Children must open this door under a toy quadcopter by hand, at about 6 N, to change the battery. Datum: craft centre, floor z = 0, nose +y.
- Opening: 34 x 54 mm, in a belly whose underside is at z 1.5.
- Hinge pin: 1.5 mm, across the opening at y 24.9, z 3.35.
- Rear wall at y -27: two catches, 2.7 mm wide, centred at x ±4.35, project 1.1 mm inward, with tops at z 2.7. Between them a notch, 5.2 mm wide, is open to z 6.
- Battery: 42 x 25.5 x 8 mm, 14 g, from y -20.1 to 21.9. It lies on the door and needs the space from z 2.5 to 11. Its leads cross over the hinge pin, from z 5.3 up.
- Behind the battery there is free height to z 14 within x ±6.2. At x -12 and at x 7.2 a rib of the bay reaches down to z 2.5 and stops the door as it closes.

The door swings past 90° and must stay shut in a 1 m fall. 100,000 a year.

A latch that bends at every battery change calls for polypropylene, which bears repeated flexing; moulding makes plate, hinge and latch in one piece.

The plate is 1 mm thick, so its inside lies exactly at z 2.5. At the rear a U-shaped latch, 11 mm wide with 1.3 mm legs, rises to z 11.7. The height gives it bending length in the 6.9 mm behind the battery, and the inner leg stops the outer one from being bent too far.

Two barbs overlap the catches by 0.8 mm. They sit 0.5 mm above them, because they dip as the latch bends and need that room to snap over. A 4.4 mm tab with a lip passes through the notch for a fingernail.

At the front a full-width knuckle turns on the pin in a 1.7 mm hole. The plate swells by 0.45 mm toward it and has a gusset inside, to bear a push on the open door.

The model, in CadQuery:

```python
"""Battery door."""

import cadquery as cq

WALL = 0.9
BAY_W = 34
BAY_L = 54
BAY_R = 0.3
BELLY_Z = 1.5
DOOR_T = 1
DOOR_PLAY = 0.25
DOOR_SWELL = (0.45, 26)
HINGE_Y = BAY_L / 2 - 2.1
KNUCKLE_R = 1.85
PIN_D = 1.5
PIN_PLAY = 0.2
LATCH_W = 11
LATCH_T = 1.3
LATCH_Y = -23.1
LATCH_Z = 9.5
LATCH_R = 2.2
CATCH_H, CATCH_OUT, CATCH_PLAY, BARB = 1.2, 1.1, 0.5, 0.8  # the barbs dip as the latch bends, and the play lets them spring over the catches
TAB_W = 4.4
TAB_OUT = 2.6
TAB_T = 1.2
SCOOP_W = 5.2
HINGE_Z = BELLY_Z + KNUCKLE_R

half, rear, leg, inner = BAY_W / 2 - DOOR_PLAY, -BAY_L / 2 + DOOR_PLAY, LATCH_Y - LATCH_R, LATCH_R - LATCH_T
ledge, barb_tip, tab_end = BELLY_Z + CATCH_H + CATCH_PLAY, -BAY_L / 2 + CATCH_OUT - BARB, -BAY_L / 2 - WALL - TAB_OUT

door = (
    cq.Workplane("XY", origin=(0, rear, BELLY_Z))
    .box(2 * half, HINGE_Y + 0.8 - rear, DOOR_T, centered=(True, False, False))
    .edges("|Z")
    .fillet(BAY_R)
)
notch = (
    cq.Workplane("XY", origin=(0, rear, BELLY_Z))
    .rect(LATCH_W + 2, 2 * (LATCH_Y + LATCH_R - LATCH_T / 2 - rear))
    .extrude(DOOR_T)
)
door = door.cut(notch)

# the swell outside and a gusset inside bear a push against the open stop
root, top = HINGE_Y - KNUCKLE_R, BELLY_Z + DOOR_T
swell = (
    cq.Workplane("YZ")
    .polyline([
        (root - DOOR_SWELL[1], BELLY_Z), (root - 1.2, BELLY_Z - DOOR_SWELL[0]), (root - 0.3, BELLY_Z),
        (root + 0.3, BELLY_Z), (root + 0.3, top + 0.8), (root - 0.8, top),
    ])
    .close()
    .extrude(half, both=True)
)
door = door.union(swell)

# the knuckle keeps the pin off the cell and its leads
hinge_at = (0, HINGE_Y, HINGE_Z)
knuckle = cq.Workplane("YZ", origin=hinge_at).circle(KNUCKLE_R - 0.05).extrude(half, both=True)
web = (
    cq.Workplane("YZ", origin=hinge_at)
    .moveTo(-(KNUCKLE_R - 0.05), -(KNUCKLE_R - 0.5))
    .rect(KNUCKLE_R - 0.05, KNUCKLE_R - 0.5, centered=False)
    .extrude(half, both=True)
)
pin = cq.Workplane("YZ", origin=hinge_at).circle((PIN_D + PIN_PLAY) / 2).extrude(half, both=True)
door = door.union(knuckle).union(web).cut(pin)

# U-shaped latch; the inner leg stops the outer one just past its swing
latch = (
    cq.Workplane("YZ")
    .moveTo(LATCH_Y + LATCH_R, LATCH_Z)
    .lineTo(LATCH_Y + LATCH_R + 0.1, BELLY_Z)
    .lineTo(LATCH_Y + inner + 0.1, BELLY_Z)
    .lineTo(LATCH_Y + inner, LATCH_Z)
    .threePointArc((LATCH_Y, LATCH_Z + inner), (LATCH_Y - inner, LATCH_Z))
    .lineTo(LATCH_Y - inner - 0.3, BELLY_Z)
    .lineTo(leg - 0.3, BELLY_Z)
    .lineTo(leg - 0.3, ledge)
    .lineTo(leg, LATCH_Z)
    .threePointArc((LATCH_Y, LATCH_Z + LATCH_R), (LATCH_Y + LATCH_R, LATCH_Z))
    .close()
    .extrude(LATCH_W / 2, both=True)
)
door = door.union(latch)

# a barb to each side of the tab
for x in (-LATCH_W / 2, SCOOP_W / 2 + 0.3):
    barb = (
        cq.Workplane("YZ", origin=(x, 0, 0))
        .polyline([(barb_tip, ledge), (leg, ledge), (leg, ledge + 3.2), (barb_tip, ledge + 0.4)])
        .close()
        .extrude((LATCH_W - SCOOP_W) / 2 - 0.3)
    )
    door = door.union(barb)

# the tab, with a lip to draw the door open by
tab = (
    cq.Workplane("YZ")
    .polyline([
        (tab_end + 0.6, BELLY_Z), (leg, BELLY_Z), (leg, BELLY_Z + TAB_T), (tab_end + 1.1, BELLY_Z + TAB_T),
        (tab_end + 0.9, BELLY_Z + TAB_T + 0.6), (tab_end + 0.05, BELLY_Z + TAB_T + 0.6), (tab_end, BELLY_Z + DOOR_T),
    ])
    .close()
    .extrude(TAB_W / 2, both=True)
)

result = door.union(tab)
```
